Lay out the main housing of a type K miniature thermocouple socket, yellow, for 200 °C in air. Zero is the mouth, on the pins' middle plane; x runs back, z toward the cover.

- Pins, 0.8 mm thick: plus 2.4 wide at y = -3.95, minus 3.2 wide at +3.95, entering 10. A reversed socket must not go on.
- Under each pin a contact 0.6 thick, from x = 0.1 to 19; behind 12.95 it is 5 wide.
- Over each pin a spring 1.6 wide, up to z = 2.1.
- M2 terminal screws at x = 16.5, y = ±3.95, tips at z = -2.9.
- A cover fills z above 0 behind x = 12.9. Its M2 screws are at x = 22, y = ±5, tips at z = -3.6.
- Cable, 4 across, leaves along the x axis.

Four sockets stand round an axis at z = -12.3: keep within 16.4 wide and 4.1 either side of zero. It is pulled by hand with up to 10 N. 2,400 a year.

PPS-GF40 stands 200 °C for good and can be coloured. At 2,400 a year injection moulding suits it, with 0.5° draft and one slide for the slots.

The body is 25.4 x 16 x 8. It is full height as far as x = 12.8, so the slots are closed all round, and cut down to z = 0 behind, where the terminals are wired. The slots are 2.85 and 3.65 wide just behind their flared mouths. The minus pin is 0.35 too wide for the plus slot. Above each runs a 2.2 channel for the spring.

Pockets 1.0 deep hold the contacts' tabs. Plastic threads would wear, so brass M2 inserts are heat-set in 3 mm holes. The cover's go in from the back, so its screws pull them deeper. Half of a 4.4 cable hole lies on the joint.

Flutes 0.5 deep give the fingers a hold, and plus and minus signs, left standing in sunk discs, mark the poles. Two countersunk 2.4 holes lie on the centreline.

CAD program (FreeCAD, mm):

```python
"""Air body."""

import math

import FreeCAD as App
import Part
from FreeCAD import Vector

PITCH, BLADE_T, PLUS_W, MINUS_W = 7.9, 0.8, 2.4, 3.2
SOCKET_L, SOCKET_W, SOCKET_T, SOCKET_R, EDGE_R = 25.4, 16, 8, 2.5, 0.4
SEAM_X = 12.8
CABLE_D = 4.4
TIE_X, TIE_D, TIE_SINK = (4, 10), 2.4, 4.2
GRIP_X, GRIP_PITCH, GRIPS, GRIP_R, GRIP_DEPTH = 14.6, 3.2, 3, 1.3, 0.5
MARK_X, MARK_D, MARK_DEPTH, MARK_BAR = 10, 2.6, 0.2, (1.9, 0.5)
SCREW_X, SCREW_Y, HEAD_HOLE = 22, 5, 4.3
SLOT_PLAY, HEADROOM, CHANNEL_W, CHANNEL_ROOF, MOUTH_CHAMFER = 0.45, 0.35, 2.2, 1.1, 0.4
DRAFT = 0.5
TERMINAL_X, SCREW_HOLE, CABLE_X = 16.5, 2.4, 18.4
INSERT_D = 3
INSERT_DEPTH = 3.2
TERMINAL_DEPTH = 2.2
CONTACT_T = 0.6
TAB_W = 5
TAB_R = 0.5
TAB_PLAY = 0.3
TAB_X, TAB_END, BED_Z = SEAM_X + TAB_PLAY / 2, TERMINAL_X + TAB_W / 2, -BLADE_T / 2 - CONTACT_T
HEAD_H = 1.6
COVER_SCREWS = [(SCREW_X, side * SCREW_Y) for side in (-1, 1)]
TERMINALS = [(TERMINAL_X, side * PITCH / 2) for side in (-1, 1)]
TERMINAL_INSERTS = [Vector(*xy, BED_Z) for xy in TERMINALS]
INSERTS = [Vector(*xy, -SOCKET_T / 2) for xy in COVER_SCREWS]
UP, DOWN = Vector(0, 0, 1), Vector(0, 0, -1)


def tapered_slot(y, width, height, length, taper):
    """A slot along x that narrows inwards, reaching height above and below the bed."""
    wires = []
    for x in (0, length):
        inset = x * math.tan(math.radians(taper))
        dy, dz = width / 2 - inset, height - inset
        wires.append(Part.makePolygon([
            Vector(x, y - dy, BED_Z - dz),
            Vector(x, y + dy, BED_Z - dz),
            Vector(x, y + dy, BED_Z + dz),
            Vector(x, y - dy, BED_Z + dz),
            Vector(x, y - dy, BED_Z - dz),
        ]))
    return Part.makeLoft(wires, True, True)


def blade_slots(draft, minus_side):
    """A wide and a narrow slot for contact and blade, each with a flared mouth and a channel over it for the spring."""
    height = CONTACT_T + BLADE_T + HEADROOM
    channel_height = SOCKET_T / 2 - CHANNEL_ROOF - BED_Z
    below_bed = Part.makeBox(SEAM_X + 2, SOCKET_W, SOCKET_T, Vector(-1, -SOCKET_W / 2, BED_Z - SOCKET_T))
    slots = []
    for side, width in ((minus_side, MINUS_W + SLOT_PLAY), (-minus_side, PLUS_W + SLOT_PLAY)):
        y = side * PITCH / 2
        slot = tapered_slot(y, width, height, SEAM_X, draft)
        channel = tapered_slot(y, CHANNEL_W, channel_height, SEAM_X, draft)
        mouth = tapered_slot(y, width + 2 * MOUTH_CHAMFER, height + MOUTH_CHAMFER, 2 * MOUTH_CHAMFER, 45)
        slots.append(slot.multiFuse([channel, mouth]).cut(below_bed))  # the contact's bed is level
    return slots


def tab_pockets():
    pockets = []
    length, width = TAB_END - TAB_X + TAB_PLAY, TAB_W + TAB_PLAY
    for side in (-1, 1):
        pocket = Part.makeBox(length, width, -BED_Z, Vector(SEAM_X, side * PITCH / 2 - width / 2, BED_Z))
        upright = [e for e in pocket.Edges if e.BoundBox.ZLength > -BED_Z / 2]
        pockets.append(pocket.makeFillet(TAB_R, upright))
    return pockets


def socket_shell(draft, minus_side):
    """Body and cover as one."""
    top, half_w = SOCKET_T / 2, SOCKET_W / 2
    lean = top * math.tan(math.radians(draft))
    corner_x, corner_y = SOCKET_L - SOCKET_R, half_w - SOCKET_R

    # Upper half: two drafted blocks and the round corners between them
    main = Part.makeWedge(0, 0, -half_w, -half_w + lean, lean,
                          corner_x, top, half_w, half_w - lean, corner_x)
    end = Part.makeWedge(SOCKET_R, 0, -corner_y, -corner_y, SOCKET_R,
                         SOCKET_L, top, corner_y, corner_y, SOCKET_L - lean)
    main, end = [block.rotated(Vector(0, 0, 0), Vector(1, 0, 0), 90) for block in (main, end)]
    corner = Part.makeCone(SOCKET_R, SOCKET_R - lean, top, Vector(corner_x, corner_y, 0), UP, 90)
    other_corner = corner.mirror(Vector(0, 0, 0), Vector(0, 1, 0))
    half = main.multiFuse([end, corner, other_corner]).removeSplitter()
    half = half.makeFillet(EDGE_R, [e for e in half.Edges if e.CenterOfMass.z > top - 0.001])
    shell = half.fuse(half.mirror(Vector(0, 0, 0), UP)).removeSplitter()

    shell = shell.cut(Part.makeCylinder(CABLE_D / 2, SOCKET_L, Vector(CABLE_X, 0, 0), Vector(1, 0, 0)))
    for hollow in blade_slots(draft, minus_side) + tab_pockets():
        shell = shell.cut(hollow)
    for x in TIE_X:
        shell = shell.cut(Part.makeCylinder(TIE_D / 2, SOCKET_T, Vector(x, 0, -top)))
        shell = shell.cut(Part.makeCone(TIE_SINK / 2, TIE_D / 2, (TIE_SINK - TIE_D) / 2, Vector(x, 0, top), DOWN))
    for x, y in COVER_SCREWS:
        shell = shell.cut(Part.makeCylinder(SCREW_HOLE / 2, SOCKET_T, Vector(x, y, -top)))
        shell = shell.cut(Part.makeCylinder(HEAD_HOLE / 2, HEAD_H, Vector(x, y, top), DOWN))
    return shell


def air_shell(seam, lean):
    """The fluted shell, cut at a drafted seam."""
    shell = socket_shell(DRAFT, minus_side=1)
    grip_end_r = GRIP_R + SOCKET_T / 2 * math.tan(math.radians(DRAFT))
    grip_y = SOCKET_W / 2 + GRIP_R - GRIP_DEPTH
    for i in range(GRIPS):
        x = GRIP_X + (i - (GRIPS - 1) / 2) * GRIP_PITCH
        for side in (-1, 1):
            for direction in (UP, DOWN):
                shell = shell.cut(Part.makeCone(GRIP_R, grip_end_r, SOCKET_T / 2,
                                                Vector(x, side * grip_y, 0), direction))
    cover = Part.Face(Part.makePolygon([
        Vector(seam, -SOCKET_W, 0),
        Vector(SOCKET_L, -SOCKET_W, 0),
        Vector(SOCKET_L, -SOCKET_W, SOCKET_T),
        Vector(seam + SOCKET_T * math.tan(math.radians(lean)), -SOCKET_W, SOCKET_T),
        Vector(seam, -SOCKET_W, 0),
    ])).extrude(Vector(0, 2 * SOCKET_W, 0))
    return shell.cut(cover)


body = air_shell(SEAM_X, -DRAFT)
for point in TERMINAL_INSERTS:
    body = body.cut(Part.makeCylinder(INSERT_D / 2, TERMINAL_DEPTH, point, DOWN))
for point in INSERTS:
    body = body.cut(Part.makeCylinder(INSERT_D / 2, INSERT_DEPTH, point, UP))

# Polarity signs, left standing in sunk discs
bar_l, bar_w = MARK_BAR
mark_z = SOCKET_T / 2 - MARK_DEPTH
for side in (1, -1):
    y = side * PITCH / 2
    disc = Part.makeCylinder(MARK_D / 2, MARK_DEPTH, Vector(MARK_X, y, mark_z))
    disc = disc.cut(Part.makeBox(bar_w, bar_l, MARK_DEPTH, Vector(MARK_X - bar_w / 2, y - bar_l / 2, mark_z)))
    if side == -1:
        disc = disc.cut(Part.makeBox(bar_l, bar_w, MARK_DEPTH, Vector(MARK_X - bar_l / 2, y - bar_w / 2, mark_z)))
    body = body.cut(disc)

result = body.removeSplitter()
Part.show(result)
```
